- Joins two coaxial tubes of a fogger's hot barrel and steadies them inside an outer jacket.
- Datum: the common axis. The rear tube is 90 mm outside with a 1 mm wall, and ends at the ring. The front tube is 55 mm outside and starts there.
- The jacket's bore is 112 mm. The inner tubes grow along it when hot.
- Cooling air passes between the 90 mm tube and the jacket. It enters upstream through 2,120 mm² of holes, and the ring must not throttle it further.
- The front tube overhangs. This presses the ring sideways with about 55 N at rest and three times that on rough ground.
- Hot, with soot and damp.
- Needed: 60 a year.

One flat piece can do both jobs: a disc that closes the step from 90 to 55 mm, and lugs that reach out to the jacket.

I cut it from 2 mm stainless 304, which stands the heat and welds to both tubes. The bore is 55.2 mm, so it slips over the front tube. Six lugs, each 12 mm wide, end 0.2 mm short of the jacket. They are not fixed to it, so the hot tubes can slide along it.

The space between tube and jacket is π/4 × (112² − 90²) = 3,490 mm². The lugs cover about 780 mm², which leaves 2,710 mm² for air, more than the inlet holes give. If a single lug takes the whole 165 N, it bears on 24 mm², or 7 MPa. Laser cutting makes bore and lugs concentric in one go.

The model, in build123d:

```python
"""Sleeve ring."""

from functools import cache
from build123d import *

JACKET_D = 114
JACKET_WALL = 1
DISC_T = 2
SLEEVE_D = 90
MUZZLE_D = 55
SLEEVE_LUGS = 6
SLIP = 0.2  # a cut ring slips over its tube before it is welded


@cache
def make_sleeve_ring():  # its lugs bear in the jacket and steady both tubes
    with BuildPart() as ring:
        with BuildSketch():
            Circle(SLEEVE_D / 2)
            with PolarLocations(0, SLEEVE_LUGS, 90):
                Rectangle(JACKET_D, 12, align=(Align.MIN, Align.CENTER))
            Circle(JACKET_D / 2 - JACKET_WALL - SLIP, mode=Mode.INTERSECT)
            Circle((MUZZLE_D + SLIP) / 2, mode=Mode.SUBTRACT)
        extrude(amount=DISC_T)
    return ring.part


result = make_sleeve_ring()
```
